Beside each duct of a small hovering craft, a beam end needs a hold on the foam deck.

- The beam is 5 x 5 mm and level, with its centre 10.5 mm above the deck.
- The part stands on the deck, across the beam, between a duct wall and a corner brace. At the tightest point they leave 2.4 mm along the beam.
- It should steady the beam both sideways and vertically, and slide on from the beam's end.
- A rotor's full lift, 0.43 N upward, is the most it can see.
- The deck is 1 mm foam, so the pull must be spread.
- Use is outdoors and dry.

Eight a year are needed, and they should weigh next to nothing.

The gap of 2.4 mm asks for a flat plate, so it is laser-cut from 2 mm cedar and stands upright. A closed square window, 5.2 mm each way, slides over the beam's end. It holds the beam on all four sides, with 0.2 mm of play for glue.

Around the window the plate is a 12 mm circle. That leaves 3.4 mm of wood beside the beam and 2.3 mm at the window's corners. Below, it runs straight down at the full 12 mm width to the deck.

The foot is 12 x 2 = 24 mm², so the full 0.43 N pulls on the glue and foam with only 0.018 MPa. A narrower post would carry the load too, but would steady the beam less against rocking sideways.

The part in build123d (millimetres):

```python
"""Eye. Stands on the deck against a duct wall, and takes the beam's end.
Drawn lying flat: y is the height above the deck, and z runs along the beam."""

from build123d import *

SNUG = 0.2  # play of the window over the beam
BEAM_W = 5
BEAM_H = 5
BEAM_Z = 8  # the beam's underside, above the deck
EYE_D = 12
EYE_T = 2

middle = BEAM_Z + BEAM_H / 2
with BuildPart() as eye:
    with BuildSketch():
        Rectangle(EYE_D, middle, align=(Align.CENTER, Align.MIN))
        with Locations((0, middle)):
            Circle(EYE_D / 2)
            Rectangle(BEAM_W + SNUG, BEAM_H + SNUG, mode=Mode.SUBTRACT)
    extrude(amount=EYE_T)

result = eye.part
```
